- Closes the front of a machine's cross beam and keeps hands from the belt behind it. 200 a year.
- Datum: X0 at mid-beam, Y0 at the front of the column covers, Y backward, Z0 at the beam's lower edge.
- Column covers: X±275 to ±307, M3 nuts at X±300, Z29 and Z104.
- Columns: X±273 to ±289, from Y1 back, up to Z122 with their lids.
- A carriage plate, Y13 to Y23, travels behind the cover and joins a moving head in front by arms at Z-17 to Z-5 and from Z149 up. The head's back is at Y-9.
- An inner finger guard of 1 mm sheet, 544 x 48, sits against the cover's back, centred at Z58. Its long edges are bent back to Y14 and run in grooves 3 mm deep in the carriage plate.
- It must come off with the head in place.

Because the head's arms pass above and below, the face can stay unbroken: a slot along the travel would open straight onto the belt. It is 614 x 128 mm in 1.5 mm DC01, laser-cut and bent.

Lips along the top and bottom stiffen the long sheet and narrow the way in. They reach back to Y11, 2 mm short of the moving carriage plate.

The upper lip passes over the columns with 4.5 mm to spare, so it runs the full width. The lower one has to go between them and is 544 mm long, 1 mm clear at each end.

Four M3 screws hold it at the outer ends, beyond the head's reach. The 3.8 mm holes allow for the bends' scatter. With the head run to one end and the screws out, the other end swings forward 16 mm, which brings the finger guard clear of the column, and the cover slides out that way behind the head. With the head at mid-beam it does not come off: the swing takes 9.6 mm at the head's edge, and there are 7.5.

The finger guard is spot-welded inside before powder coating, so no screw heads show on the face.

The model, in build123d:

```python
"""Beam front cover. Y0 is its own front face, 1.5 mm in front of the brief's Y0; X0 and Z0 are the brief's."""

from build123d import *

def grid(xs, ys):
    return [(x, y) for x in xs for y in ys]


def both(offset, middle=0):
    return (middle - offset, middle + offset)


def shifted(points, dx, dy):
    return [(x + dx, y + dy) for x, y in points]


COVER_HOLE = {3: 3.8, 4: 5}  # coarse clearance, for holes across a bend
SHELL_T = 1.5
EDGE_BREAK = 0.25  # on the cut edges of the outer panels, brushed in the flat
TRAVEL = 400
CARRIAGE_HALF = 63
BUMPER = 10
STOP_HALF = TRAVEL / 2 + CARRIAGE_HALF + BUMPER
BRIDGE_HALF = 307
BEAM_COVER_Z, BEAM_COVER_SCREWS = (463, 591), grid(both(300), (492, 567))
BEAM_COVER_LIP = 12.5


def front(y, points):
    return [Pos(x, y, z) * Rot(90, 0, 0) for x, z in points]


HANGING = (Align.CENTER, Align.CENTER, Align.MAX)
CUT = Mode.SUBTRACT


def slab(x, y, z, radius=0, mode=Mode.ADD):
    """A rectangle from x[0] to x[1] and y[0] to y[1], extruded from z[0] to z[1]."""
    with BuildSketch(Plane.XY.offset(min(z))) as outline:
        with Locations((sum(x) / 2, sum(y) / 2)):
            Rectangle(abs(x[1] - x[0]), abs(y[1] - y[0]))
        if radius:
            fillet(outline.vertices(), radius)
    extrude(outline.sketch, amount=abs(z[1] - z[0]), mode=mode)


def drilled(places, d, depth):
    with Locations(*places):
        Cylinder(d / 2, depth, align=HANGING, mode=CUT)


def flange(start, end, inward, way, height, t):
    """A square bend and its leg. start to end is the outside corner line; the parent face lies inward of it, the leg runs along way."""
    run = Vector(end) - Vector(start)
    with BuildSketch(Plane(start, x_dir=inward, z_dir=Vector(inward).cross(Vector(way)))) as section:
        with Locations((2 * t, 2 * t)):
            Circle(2 * t)
            Circle(t, mode=CUT)
        Rectangle(2 * t, 2 * t, align=Align.MIN, mode=Mode.INTERSECT)
        with Locations((0, 2 * t)):
            Rectangle(t, height - 2 * t, align=Align.MIN)
    extrude(section.sketch, amount=run.length, dir=run.normalized())


def break_edges(panel, t, size):
    """Chamfers the cut edges that a panel has so far, on both faces, up to the bends' reliefs. Size 0 leaves it as the laser cuts it."""
    if not size:
        return
    meeting, wedges = {}, []
    for face in panel.faces():
        for edge in face.edges():
            meeting.setdefault(edge, []).append(face)
    for edge, faces in meeting.items():
        corner = edge @ 0
        a, b = (face.normal_at(corner) for face in faces)
        if abs(a.dot(b)) < 0.1 and edge.length > 3 * t:
            wedges.append(Solid.sweep(Face(Wire.make_polygon([corner, corner - a * size, corner - b * size])), Wire([edge])))
    add(wedges, mode=CUT)


UP = (0, 0, 1)
DOWN = (0, 0, -1)
AFT = (0, 1, 0)
SHELL_BEND = 2 * SHELL_T
edge_break = EDGE_BREAK

t, height = SHELL_T, BEAM_COVER_Z[1] - BEAM_COVER_Z[0]
with BuildPart() as cover:
    slab(both(BRIDGE_HALF), (0, t), (SHELL_BEND, height - SHELL_BEND))
    flange((-BRIDGE_HALF, 0, height), (BRIDGE_HALF, 0, height), DOWN, AFT, BEAM_COVER_LIP, t)
    flange((1 - STOP_HALF, 0, 0), (STOP_HALF - 1, 0, 0), UP, AFT, BEAM_COVER_LIP, t)
    break_edges(cover, t, edge_break)
    drilled(front(0, shifted(BEAM_COVER_SCREWS, 0, -BEAM_COVER_Z[0])), COVER_HOLE[3], t)

result = cover.part
```
